A NEMA 23 stepper drives a ball screw through a coupling. Your part holds the motor at the right distance and in line, with the coupling inside.

Datum is the motor's mounting face. The motor is 57 mm square with a 38.1 x 1.6 mm pilot, and its 8 mm shaft reaches 21 mm in. The shaft ends must be 9 mm apart. The screw's end stands 20 mm out of the adapter at the other side, which has a 46 mm register, 9 mm deep, true to the screw.

Four M5 x 65 screws on a 47.14 mm square clamp everything: 5 mm of motor flange, your part, then 10 mm of thread in the adapter.

The coupling is 20 mm in diameter and 30 long. Its M4 set screws lie 15.5 and 35.5 mm from the datum and are tightened from one side with the motor in place.

Torque is 1.26 N·m at most. Make 500 a year, for indoor machines.

The length follows from the shafts: 21 + 9 + 20 = 50 mm. That also suits the M5 x 65 screws, since 5 + 50 + 10 = 65.

Alignment matters more than strength. The 38.1 H7 bore takes the motor's pilot and runs right through, and a 2 mm spigot of 45.96 mm enters the adapter's register. Bore and spigot are cut in one set-up from 60 mm square bar, so they share an axis.

The outside is 57 mm square like the motor, which leaves 2.2 mm of wall outside the 5.5 mm screw holes. The part weighs about 0.27 kg in 6061-T6; in steel it would be 0.8 kg hung on the end of the axis. It is clear anodised.

The bore leaves 9 mm around the coupling. Two 6 mm holes in one side, at 15.5 and 35.5 mm, let a key and an M4 set screw through.

The part in build123d (millimetres):

```python
"""Spacer. Houses the coupling; z = 0 is the NEMA 23 motor face."""

from build123d import *

EDGE = 0.5  # edge break and lead-in
M5 = 5
FINE_PITCH = 1.0  # M8 x 1 and M12 x 1
CLEAR = {2.5: 2.7, 3: 3.2, 4: 4.5, 5: 5.5, 6: 6.6}
PLATE_T = 12
ADAPTER_T = 16
REGISTER_D = 46
SPACER_L, SPACER_R = 50, 1.5
SPACER_SPIGOT, SPIGOT_PLAY = 2, 0.04
KEY_HOLE_D = 6  # reaches the coupling's set screws
FIXED_FLANGE_T = 10
NOSE_L = 6
BEARING_W = 8
COLLAR_L = 6
LOCK_THREAD_L = 12
STUB_L = 19
MOTOR_W = 57
MOTOR_PATTERN = 47.14
PILOT_D = 38.1
MOTOR_SHAFT_L = 21
COUPLING_L = 30
HUB_L = 10


def grid(dx, dy):
    return [(-dx / 2, -dy / 2), (dx / 2, -dy / 2), (dx / 2, dy / 2), (-dx / 2, dy / 2)]


MOTOR_HOLES = grid(MOTOR_PATTERN, MOTOR_PATTERN)
ADAPTER_X = -PLATE_T - ADAPTER_T
MOTOR_X = ADAPTER_X - SPACER_L
FIXED_X = FIXED_FLANGE_T - NOSE_L - 2 * BEARING_W
LOCKNUT_X = FIXED_X - COLLAR_L
LOCK_THREAD_X = LOCKNUT_X + FINE_PITCH
STUB_X = LOCK_THREAD_X - LOCK_THREAD_L
COUPLING_X = (STUB_X - STUB_L + MOTOR_X + MOTOR_SHAFT_L) / 2
SET_SCREWS_X = [COUPLING_X + side * (COUPLING_L - HUB_L) / 2 for side in (1, -1)]
UP = (Align.CENTER, Align.CENTER, Align.MIN)


def rims(part, diameter, *heights):
    """The circular edges of that diameter about the z axis, at those heights."""
    return [e for e in part.edges().filter_by(GeomType.CIRCLE)
            if abs(2 * e.radius - diameter) < 1e-3 and any((e.arc_center - Vector(0, 0, z)).length < 1e-3 for z in heights)]


def outlines(part):
    """The outer edges of the lowest and the highest face."""
    faces = part.faces().sort_by(Axis.Z)
    return faces[0].outer_wire().edges() + faces[-1].outer_wire().edges()


with BuildPart() as spacer:
    with BuildSketch():
        RectangleRounded(MOTOR_W, MOTOR_W, SPACER_R)
    extrude(amount=SPACER_L)
    chamfer(outlines(spacer), EDGE)
    Cylinder((REGISTER_D - SPIGOT_PLAY) / 2, SPACER_L + SPACER_SPIGOT, align=UP)
    Hole(PILOT_D / 2)  # H7
    chamfer(rims(spacer, PILOT_D, 0, SPACER_L + SPACER_SPIGOT) + rims(spacer, REGISTER_D - SPIGOT_PLAY, SPACER_L + SPACER_SPIGOT), EDGE)
    with Locations(*MOTOR_HOLES):
        Hole(CLEAR[M5] / 2)
    with BuildSketch(Plane.YZ):
        with Locations(*[(0, x - MOTOR_X) for x in SET_SCREWS_X]):
            Circle(KEY_HOLE_D / 2)
    extrude(amount=MOTOR_W / 2, mode=Mode.SUBTRACT)

result = spacer.part
```
